Design the removable panel that closes a parade lion's belly and gives access to the leg drive from below. It fits between two 50 mm square cross tubes whose facing sides are 950 mm apart, the front one centred 775 mm above the floor and the rear one 915 mm; each has two M6 threads in its facing side at mid-height, 100 mm either side of the centre line. The body's gold mirror skin ends 215 mm from the centre line on both sides, along edges that climb almost straight from 802 mm at the front tube to 938 mm at the rear. A 4 mm gold bead on each edge reaches 3.5 mm further in. The panel must match that skin and, as part of the leg drive's guard, keep hands out. It carries only itself, and is made 12 times a year for indoor use.

To match its neighbours, the panel is 0.8 mm mirror stainless 304, laser-cut, folded, and lacquered gold. The skin's edges are almost straight, so one flat sloping sheet follows them within about 1 mm. At 420 mm wide it would leave 5 mm each side to the skin but only 1.5 mm to the bead, too little between welded parts to keep the finishes from rubbing. It is therefore 413 mm wide, which leaves 5 mm to the bead.

A flange at each end turns down against its cross tube. The screws then go in horizontally from under the belly, and once they are out the panel drops straight down. Four 6.6 mm holes match the threads. The flanges end 15 mm below them. Over its flanges the panel is 948 mm long, 2 mm less than the gap, because at the full 950 mm tubes welded slightly close would keep it out. The screws draw the flanges home.

The panel spans 950 mm and weighs about 2.9 kg. As a plain sheet, with clamped ends and no help from tension, it would sag some 16 mm. I would accept that for a face seen only from low down, but not for a guard: by the same reckoning, a hand pressing up at mid-span with 30 N would lift the plain sheet almost 40 mm and open a way past its edge to the leg drive. So the panel has a 15 mm fold turned down along each long edge, which stops 5 mm short of the end flanges to leave their bends free. Even with its ends free to turn, its long edges then sag about 1 mm, and either one gives about 6 mm to a hand pressing up on it at mid-span with 50 N, so the fold still stands beside the bead. Midway between the folds the thin sheet sags about 3 mm and gives up to 18 mm under the same hand, which opens no way past an edge. I would check both on the first one.

The model, in OpenSCAD:

```openscad
// Belly hatch.

$fn = 96;

LOW = 50;
POST_YS = [-200, 800];
POST_TIE_ZS = [775, 915];
SHEET = 0.8;
HATCH_W = 413;
HATCH_ZS = [802, 938];
HATCH_SCREW_X = 100;
HATCH_PLAY = 1;  // play at each end
EDGE_FOLD = 15;  // depth of the fold along each long edge
FOLD_GAP = 5;    // how far it stops short of the end flanges

// Middle line of the sheet: x runs to the rear, from 200 behind the middle of the front tube; y = 0 is the centre line and z = 0 the floor.
ends = [POST_YS[0] + LOW / 2 + HATCH_PLAY + SHEET / 2,
        POST_YS[1] - LOW / 2 - HATCH_PLAY - SHEET / 2];
a = [ends[0], 0, HATCH_ZS[0]];
b = [ends[1], 0, HATCH_ZS[1]];
slope = atan2(b.z - a.z, b.x - a.x);

function reverse(points) = [for (i = [len(points) - 1 : -1 : 0]) points[i]];
function polar(r, angle) = r * [cos(angle), sin(angle)];

// One end of a folded line, from the flat to the tip. fold: [depth, angle]; bend: radius of the middle line; r: radius of this line.
function fold_line(length, fold, bend, r) =
    let (setback = bend * tan(fold[1] / 2),
         centre = [length / 2 - setback, -bend],
         steps = ceil($fn / 4))
    concat(
        [for (i = [0 : steps]) centre + polar(r, 90 - fold[1] * i / steps)],
        [centre + polar(r, 90 - fold[1]) + polar(fold[0] - setback, -fold[1])]
    );

function folded_line(length, folds, bend, r) = concat(
    reverse([for (p = fold_line(length, folds[0], bend, r)) [-p.x, p.y]]),
    fold_line(length, folds[1], bend, r)
);

// A flat strip along z, centred, with both ends folded down; bends have one thickness of inside radius.
module folded(length, folds, width, thickness) {
    bend = 1.5 * thickness;
    linear_extrude(width, center = true)
        polygon(concat(
            folded_line(length, folds, bend, bend + thickness / 2),
            reverse(folded_line(length, folds, bend, bend - thickness / 2))
        ));
}

// The sheet with its end flanges; its sides stay one thickness clear of the edge folds' bends.
module hatch_sheet() {
    rotate([90, 0, 0])
        folded(norm(b - a),
               [[HATCH_ZS[0] - POST_TIE_ZS[0] + 15, 90 - slope],
                [HATCH_ZS[1] - POST_TIE_ZS[1] + 15, 90 + slope]],
               HATCH_W - 6 * SHEET, SHEET);
}

// A shallow channel that turns down along both long edges.
module channel() {
    edge = [EDGE_FOLD - SHEET / 2, 90];
    rotate([90, 0, 90])
        folded(HATCH_W - SHEET, [edge, edge], norm(b - a) - 2 * FOLD_GAP, SHEET);
}

// The sheet with its end flanges, and in its slope the channel.
module belly_hatch() {
    difference() {
        translate((a + b) / 2)
            rotate([0, -slope, 0])
                union() {
                    hatch_sheet();
                    channel();
                }
        for (i = [0, 1], side = [-1, 1])
            translate([ends[i], side * HATCH_SCREW_X, POST_TIE_ZS[i]])
                rotate([0, 90, 0])
                    cylinder(d = 6.6, h = 2 * SHEET, center = true);
    }
}

belly_hatch();
```
